Needed: the toothed wheel in the ratchet of a hand brace, 5,000 a year. It turns the spindle in steps.

- Spindle: 13.94 mm across, with a 5 mm cross hole at the wheel's middle. A 5 × 20 mm spring pin joins the two; nothing may stand out where a pawl runs.
- It turns in a slot 9 mm wide, and takes the pull on its side when a bit is drawn out.
- Two pawls, 8.6 mm thick, engage at +67.5 and -67.5 degrees from the crank arm, and both must be able to engage at once.
- Each nose is about 5.2 mm wide, reaches in to 10.3 mm from the axis, and pushes with a face parallel to the radius through its middle.
- The pawl hubs come to 13.6 mm from the axis.
- The step must suit a handle swing of 60 degrees.
- Drive: 25 N m in either direction, with repeated knocks.

The pawls engage 135 degrees apart, so the pitch must divide both 135 and 360. The largest such step under 60 degrees is 45, which gives eight notches. The next, 22.5, would need sixteen, and noses 5.2 mm wide leave no room for them.

Each notch is 5.5 mm wide with parallel flanks, so the wheel drives alike both ways. The floor is at 10 mm radius, and 1 mm corner radii ease the tooth roots. The roots are about 3.2 mm thick. A 2.1 kN pawl load, whose line passes about 1.75 mm from the root's middle, bends them at about 260 MPa, which suits hardened 42CrMo4.

The cross hole runs through two opposite notches. Their floors are 20 mm apart, exactly the pin's length, so the noses pass over it. At 8.5 mm wide, the wheel has 0.25 mm on each side in its slot. It is turned, milled and drilled, then hardened, and its 14 mm bore is ground.

CAD program (CadQuery, mm):

```python
"""Ratchet wheel. X runs through a notch and along the cross pin."""

import cadquery as cq

SPINDLE_D = 14
WHEEL_PIN_D = 5
WHEEL_D, WHEEL_W, TEETH, NOTCH_W, NOTCH_FLOOR = 25, 8.5, 8, 5.5, 10
NOTCH_R = 1  # cutter's radius in the notches

notches = (
    cq.Workplane("XY")
    .polarArray(NOTCH_FLOOR + NOTCH_W / 2, 0, 360, TEETH)
    .rect(NOTCH_W, NOTCH_W)
    .extrude(WHEEL_W, both=True)
    .edges("|Z")
    .fillet(NOTCH_R)
)
pin_hole = cq.Workplane("YZ").circle(WHEEL_PIN_D / 2).extrude(WHEEL_D, both=True)

wheel = (
    cq.Workplane("XY")
    .circle(WHEEL_D / 2)
    .circle(SPINDLE_D / 2)
    .extrude(WHEEL_W / 2, both=True)
    .cut(notches)
    .cut(pin_hole)
)

result = wheel
```
